A round energy chain, 32 mm across, feeds a carriage that runs along a beam. Its lower run needs something to lie on, fixed to the beam's flat side. The datum is the middle of the chain's fixed end bracket, on the chain's axis.

The beam's face is 53 mm away. It has five M5 threads 41 mm above the axis, 270 mm apart, the middle one 565 mm along. The bracket is 45 mm long and 50 wide. Its foot lies 21 mm under the axis and has two M5 inserts 24 mm apart along the chain. At full travel the chain lies down as far as 1,133 mm along, then bends up. A 4.5 mm lead runs beside it.

Chain and leads weigh about 1 kg a metre. Hands reach in to lay leads. 12 a year.

The tray has to support the chain to 1,133 mm, keep it from rolling off, and let a hand in. A channel in 2 mm DC01, laser-cut and bent, does that in one piece. It is 1,180 mm long: 25 mm behind the datum, just past the bracket, and 1,155 mm ahead.

The wall on the beam is 80 mm high, which puts the screw holes 16 mm under its rim. The outer wall is 35 mm. Its rim stands 12 mm above the chain's axis, so the round chain can't climb over it, yet leads go in easily from the aisle. Between the walls are 97 mm, enough for the chain and the loose lead beside it.

The edges of rims and ends are broken, since hands and the chain's jacket rub there. The bracket's two screws come up through the floor.

CAD program (build123d, mm):

```python
"""Chain tray.

x points away from the beam, y along the chain and z up. The origin lies on the beam's face, at the floor's underside,
halfway along the tray; the middle of the chain's fixed end bracket, on the chain's axis, is at (53, -565, 23).
The broken edges aren't drawn.
"""

from functools import cache
from build123d import *

BEAM = 200
BEAM_X = 515
TRAVEL_CHAIN_AT = (668, -655)
TRAY_W, TRAY_L, TRAY_T, TRAY_SIDES, TRAY_Y, TRAY_SCREWS = 100, 1180, 2, (80, 35), -90, 270
CHAIN_SCREWS = 24
CLEAR = {4: 4.5, 5: 5.5, 6: 6.6, 8: 9, 10: 11, 12: 13.5, 16: 17.5}
X, Y, Z = Vector(1, 0, 0), Vector(0, 1, 0), Vector(0, 0, 1)
DOWN = (Align.CENTER, Align.CENTER, Align.MAX)


def at(point, up=Z, ahead=None):
    """A place: the piece's z along up, its x along ahead."""
    up = Vector(up)
    return Location(Plane(Vector(point), x_dir=ahead or (Y if abs(up.X) > 0.9 else X), z_dir=up))


def row(count, pitch, middle=0):
    return [middle + (k - (count - 1) / 2) * pitch for k in range(count)]


def level(points, z):
    return [(x, y, z) for x, y in points]


def drill(points, out, d, depth):
    """Holes from the face that looks along out."""
    with Locations(*[at(p, out) for p in points]):
        Cylinder(d / 2, depth, align=DOWN, mode=Mode.SUBTRACT)


def bent(corners, thickness, width):
    """A strip folded at the corners of its middle line (x, z), with an inside radius of one thickness."""
    with BuildPart() as strip:
        with BuildLine(Plane.XZ) as middle:
            FilletPolyline(*corners, radius=1.5 * thickness)
        with BuildSketch(Plane(middle.wire() @ 0, x_dir=Y, z_dir=middle.wire() % 0)):
            Rectangle(width, thickness)
        sweep(path=middle.wire())
    return strip.part


TRAY_HOLES = row(5, TRAY_SCREWS)
TRAY_SCREW_Z = TRAY_SIDES[0] - 16
TRAY_FOLDS = [(TRAY_T / 2, TRAY_SIDES[0]), (TRAY_T / 2, TRAY_T / 2), (TRAY_W, TRAY_T / 2), (TRAY_W, TRAY_SIDES[1])]
TRAY_CHAIN_HOLES = [(TRAVEL_CHAIN_AT[0] - BEAM_X - BEAM / 2, y) for y in row(2, CHAIN_SCREWS, TRAVEL_CHAIN_AT[1] - TRAY_Y)]


@cache
def make_chain_tray():
    with BuildPart() as tray:
        add(bent(TRAY_FOLDS, TRAY_T, TRAY_L))
        drill([(TRAY_T, y, TRAY_SCREW_Z) for y in TRAY_HOLES], X, CLEAR[5], TRAY_T)
        drill(level(TRAY_CHAIN_HOLES, TRAY_T), Z, CLEAR[5], TRAY_T)
    return tray.part


result = make_chain_tray()
```
